This is the lower skin of an unmanned aircraft's left wing between fuselage and boom, made 120 times a year. The chord shrinks from 375 mm at the root to 331 mm at 535 mm out, and the lower surface bulges 20 mm below the chord line at the root. Ribs and spars inside carry the main loads; the upper skin meets it at nose and trailing edge. From the root's leading edge, the boom's supports come down between 105 and 268 mm aft and its cables between about 50 and 66 mm, from 498 mm outward. A key must reach a joint screw at 109 mm aft, 452 mm out, and a height sensor with a 13.9 mm body looks down at 248 mm aft, 228 mm out. It lives in sun and rain.

A smooth curved skin that only keeps the wing's shape can be thin plastic. ASA sheet is thermoformed over a tool and ends up 0.95 mm thick; it stands sunlight, and the tool is cheap enough for 120 a year. Splitting the wing on its chord line lets the shallow shell lift straight off. The trailing edge is trimmed to 0.51 mm, which with its half of the glue seam makes 0.6 mm.

A router then opens the outer end for the boom's supports and cables, with 4.5 mm inside corners that its cutter leaves. A 10 mm hole admits the key to the joint screw, so the wing comes off without opening the skin. The sensor sits in a 14 mm hole, 0.1 mm larger than its body, and is bedded in sealant.

The model, in build123d:

```python
"""Centre bottom skin left.

x runs aft and z up from the chord line. The root's leading edge lies at x = 587, y = 0, and the skin runs outward along -y.
"""

import functools
import math
from build123d import *

BOND = 0.15  # glue line between a skin and what lies under it
RIM = 0.09  # from the trimmed rim of a formed half to the middle of its seam
INCIDENCE = 2
DROOP = 4
SPAR_X, ROOT_Z = 710, 392  # front face of the main spar, and the root chord's height there
STUB_Y, JOINT_Y = 150, 684  # where the centre panel and the outer panel begin
NOSE_X, ROOT_TAIL_X, JOINT_TAIL_X = 587, 962, 918  # leading and trailing edges of the centre wing
FOIL = ((0, 0), (0.008, 0.07), (0.2, 0.135), (0.6, 0.08))  # control points of one side of the section, up to its trailing edge
FOIL_INSET, FOIL_END_SLOPE = ((1, 0), (1.1, 1.45), (0, 0.8), (0, 1.35)), 0.2  # how its points move for each mm of wall
UPPER = 1
LOWER = -0.6
SKIN, TRAILING = 0.95, 0.6  # 1 mm sheet, as drawn over the tool, and the trailing edge's depth from its outside to the middle of the seam
LOOM_X = 645
SOCKET = 28
JOINER_RISE = 10.5
JOINER_SCREWS = (-84, 76)
SENSOR_AT = (835, 228)
PORT = 14
ROUTED = 4.5


def tan(angle):
    return math.tan(math.radians(angle))


def block(x0, x1, y0, y1, z0, z1):
    return Solid.make_box(x1 - x0, y1 - y0, z1 - z0, Plane((x0, y0, z0)))


def surface(nose, tail, y, side, wall=0, edge=TRAILING):
    """The upper or lower curve of a wing section, one wall in from its outside."""
    chord, end = tail - nose, (tail - max(wall - edge, 0) / (FOIL_END_SLOPE * abs(side)), y, math.copysign(max(edge - wall, 0), side))
    return Edge.make_bezier(*[(nose + u * chord + wall * aft, y, h * chord * side - wall * math.copysign(down, side)) for (u, h), (aft, down) in zip(FOIL, FOIL_INSET)], end)


def skin(plan, first, last, side):
    """One formed skin between two stations of a panel whose edges plan gives."""
    rims = []
    for y in (first, last):
        outer, inner = (surface(*plan(y), y, side, wall) for wall in (0, SKIN))
        foot = (outer @ 1).X, y, 0
        rims.append(Wire([outer, Edge.make_line(outer @ 1, foot), Edge.make_line(foot, inner @ 1), inner, Edge.make_line(inner @ 0, outer @ 0)]))
    return Solid.make_loft(rims, ruled=True) - block(0, 2000, -2000, 2000, -RIM, RIM)


def twin(piece):
    """The mirrored piece for the other side."""
    with BuildPart() as other:
        add(piece.mirror(Plane.XZ))
    return other.part


def opposite(place):
    """The place on the other side of the aircraft that answers to this one."""
    plane = Plane(place)
    origin, x_dir, z_dir = (Vector(v.X, -v.Y, v.Z) for v in (plane.origin, plane.x_dir, plane.z_dir))
    return Plane(origin, x_dir, z_dir).location


def rod(place, d, low, high):
    """A cylinder along a place's z."""
    return Solid.make_cylinder(d / 2, high - low, Plane(place * Pos(0, 0, low)))


def foil_z(plan, y, x, side, wall=0):
    """Height of a panel's surface over its chord."""
    curve, low, high = surface(*plan(y), 0, side, wall), 0, 1
    for _ in range(24):
        point = curve.position_at((low + high) / 2)
        low, high = ((low + high) / 2, high) if point.X < x else (low, (low + high) / 2)
    return point.Z


def centre_plan(y):
    return NOSE_X, ROOT_TAIL_X + (JOINT_TAIL_X - ROOT_TAIL_X) * y / CENTRE_SPAN


JOINT_DROP = (JOINT_Y - STUB_Y) * tan(DROOP)
CENTRE_SPAN = math.hypot(JOINT_Y - STUB_Y, JOINT_DROP)
POD = Pos(SPAR_X, 0, ROOT_Z) * Rot(0, INCIDENCE, 0) * Pos(-SPAR_X, 0, 0)  # fuselage and wing lie along the root chord
DROOPED = Pos(0, STUB_Y, 0) * Rot(-DROOP, 0, 0)
CENTRE = POD * DROOPED
JOINT = POD * Pos(0, JOINT_Y, -JOINT_DROP)
FLIP = Rot(180, 0, 0)
CENTRE_SKIN_Y = {UPPER: (0.3, CENTRE_SPAN - 2.3), LOWER: (1.8, CENTRE_SPAN)}  # the panels meet at an angle
PYLON_NOTCH = (LOOM_X - 15, 860, CENTRE_SPAN - 42)  # in the lower skin, for the boom's supports and cables
SOCKET_AT = JOINT * Pos(SPAR_X - BOND - SOCKET / 2, 0, JOINER_RISE)


def screw_port(panel, plan, y):
    """Where the key for a joiner's screw passes a panel's lower skin, z outward."""
    spot = (panel.inverse() * SOCKET_AT * Pos(0, y, -SOCKET / 2 - 8)).position
    return Pos(spot.X, spot.Y, foil_z(plan, spot.Y, spot.X, LOWER)) * FLIP


def pocket(x0, x1, y0, y1):
    """An opening that the router cuts through a skin."""
    with BuildPart() as cutter:
        with BuildSketch(Pos((x0 + x1) / 2, (y0 + y1) / 2)):
            RectangleRounded(x1 - x0, y1 - y0, ROUTED)
        extrude(amount=60, both=True)
    return cutter.part


CENTRE_NOTCH = (*PYLON_NOTCH, CENTRE_SPAN + 20)
SENSOR = Pos(*SENSOR_AT, foil_z(centre_plan, SENSOR_AT[1], SENSOR_AT[0], LOWER)) * FLIP * Rot(0, 5.5, 0)
CENTRE_PORT = screw_port(CENTRE, centre_plan, JOINER_SCREWS[0])
KEY_PORT = 10


@functools.cache
def make_centre_bottom_right():
    with BuildPart() as sheet:
        add(skin(centre_plan, *CENTRE_SKIN_Y[LOWER], LOWER))
        add([pocket(*CENTRE_NOTCH), rod(CENTRE_PORT, KEY_PORT, -5, 5)], mode=Mode.SUBTRACT)
    return sheet.part


with BuildPart() as sheet:
    add(twin(make_centre_bottom_right()))
    add(rod(opposite(SENSOR), PORT, -5, 5), mode=Mode.SUBTRACT)

result = sheet.part
```
